Our robot arm is bolted to a cabinet top of 21 mm plywood, and I don't trust the wood under four small washers. We need a part below the top that takes the bolts and spreads their pull.

The bolts are M8, on a rectangle of 104 x 120 mm about the arm's axis, and reach 9.4 mm below the plywood. There are no other holes in the top near them. At worst the arm tips with 157 N m, in any direction. One person fits the arm from above and can't hold nuts underneath. It is a dry indoor cabinet, but people do look inside, so no rust. 200 a year.

Tipping is worst over a corner, where it pulls on one bolt with 157 / 0.159 = 990 N. Under a 16 mm washer that would press on the plywood with 7 MPa. A quarter of a 150 x 170 mm plate brings it down to about 0.2 MPa.

The plate is 8 mm S235 steel, laser cut. The four bolt holes are drilled and tapped M8 right through, so the plate is its own set of nuts and nobody has to hold anything once it is in place. With the bolts alone, somebody would have to hold its 1.3 kg up from below until the first ones bite, and one person above can't. So it has two plain holes as well, 5 mm wide and 57.5 mm either side of the middle, along the 150 mm width. Two zinc-plated 4 x 25 mm pan-head wood screws fix it through these under the top before the arm comes; they go 17 mm into the plywood. Two of the bolts, screwed into the plate from below, line it up with the holes in the top meanwhile, and come out again afterwards. Eight millimetres gives one bolt diameter of thread, and the bolts come out 1.4 mm below.

At least 23 mm of steel lies between each bolt's centre and the edge. An 80 mm hole in the middle saves 0.3 kg and keeps its edge 39 mm from the bolts' centres. The corners have 10 mm radii, and powder coating keeps off rust. The threads are plugged while it is coated, or the bolts won't go in.

The part in build123d (millimetres):

```python
"""Backing plate."""

import math
from collections import namedtuple
from build123d import *

PLATE_T = 8
PLATE_BOLTS = (104, 120)  # four M8
PLATE_OPENING = 80
BACKING = (150, 170)  # a tapped steel plate under the top spreads the pull of the four mounting bolts
BACKING_SCREWS = (57.5, 5)  # place either side of the middle, and hole, of two 4 mm wood screws that hold it up before the bolts come
PITCH = {2: 0.4, 2.5: 0.45, 3: 0.5, 4: 0.7, 5: 0.8, 6: 1, 8: 1.25}
Round = namedtuple("Round", "radius")
Holes = namedtuple("Holes", "kind places d depth through", defaults=(False,))  # a place's z points out of the metal


def strokes(corners):
    """Lines and arcs (start, middle or None, end) round corners (u, v), (u, v, chamfer) or (u, v, Round(radius))."""
    eased = []
    for k, corner in enumerate(corners):
        here = Vector(*corner[:2])
        back, on = ((Vector(*c[:2]) - here).normalized() for c in (corners[k - 1], corners[(k + 1) % len(corners)]))
        ease, middle = corner[2] if len(corner) > 2 else 0, None
        if isinstance(ease, Round):
            half = math.acos(back.dot(on)) / 2
            middle = here + (back + on).normalized() * ease.radius * (1 / math.sin(half) - 1)
            ease = ease.radius / math.tan(half)
        eased.append((here + back * ease, middle, here + on * ease))
    chain = [s for k, e in enumerate(eased) for s in (e, (e[2], None, eased[(k + 1) % len(eased)][0]))]
    return [tuple(None if p is None else (p.X, p.Y) for p in s) for s in chain if (s[0] - s[2]).length > 1e-6]


def sketch(corners, plane=Plane.XZ):
    with BuildSketch(plane) as face:
        with BuildLine():
            for start, middle, end in strokes(corners):
                ThreePointArc(start, middle, end) if middle else Line(start, end)
        make_face()
    return face.sketch


def core_depth(hole):
    """How deep the drill goes ahead of a tap or a reamer."""
    return hole.depth + (2 * PITCH[hole.d] if hole.kind == "tap" else 0.6)


def core_size(hole):
    return round(hole.d - (PITCH[hole.d] if hole.kind == "tap" else 0.2), 2 if hole.kind == "tap" else 1)


def drill(holes):
    """Cuts drilled, flat-bottomed, tapped and reamed holes in the part that is being built."""
    for hole in holes:
        r = hole.d / 2
        section = [(0, 0), (r, 0), (r, -hole.depth)]
        if not hole.through and hole.kind in ("tap", "ream"):
            r = core_size(hole) / 2
            section += [(r, -hole.depth), (r, -core_depth(hole))]
        section.append((0, section[-1][1] - (0 if hole.through or hole.kind == "flat" else 0.6 * r)))
        with BuildPart(mode=Mode.PRIVATE) as cutter:
            revolve(sketch(section), Axis.Z)
        with Locations(*hole.places):
            add(cutter.part, mode=Mode.SUBTRACT)


def backing_plate_holes():
    x, d = BACKING_SCREWS
    return [Holes("tap", [p * Pos(0, 0, PLATE_T) for p in BOLTS], 8, PLATE_T, True),
            Holes("drill", [Pos(side * x, 0, PLATE_T) for side in (1, -1)], d, PLATE_T, True)]


BOLTS = GridLocations(*PLATE_BOLTS, 2, 2).local_locations

with BuildPart() as plate:
    with BuildSketch():
        RectangleRounded(*BACKING, 10)
        Circle(PLATE_OPENING / 2, mode=Mode.SUBTRACT)
    extrude(amount=PLATE_T)
    drill(backing_plate_holes())

result = plate.part
```
